A wrist strap of loop tape, 25 mm wide and 1.5 mm thick with its loops outward, passes over a bar at each side of the wrist and folds back down on its own leg. This part sits on each free end and holds it to the loops. Tightening puts 70 N on the bar, so 35 N runs in the free end, in line with the tape. From the point where the folded end meets its leg, the leg runs straight for 33 mm before it rounds the wrist. It is opened and closed by hand at every session, against skin and clothing. Twenty are needed a year.

The strap already offers loops, so the tab is hook tape, cut hot to seal its edges and sewn to the strap's end. Its width follows the strap, 25 mm.

Length is the one real choice. I count on 7 N of shear for each square centimetre of worn tape, so 35 N asks 5 cm², or 20 mm. At 32 mm the tab has 8 cm² and holds 56 N, 1.6 times the load. It still lies wholly on the straight 33 mm of the leg, so no part of it has to grip round the bend, where it would start to peel.

CAD program (CadQuery, mm):

```python
"""Response hook tab."""

import cadquery as cq

STRAP_W = 25
STRAP_T = 1.5
HOOK_L = {"left": 32, "right": 40}


def tape(length):
    """A length of tape that starts at the origin along X, and lies on y = 0."""
    return cq.Workplane("XY").box(length, STRAP_T, STRAP_W, centered=(False, False, True))


result = tape(HOOK_L["left"])
```
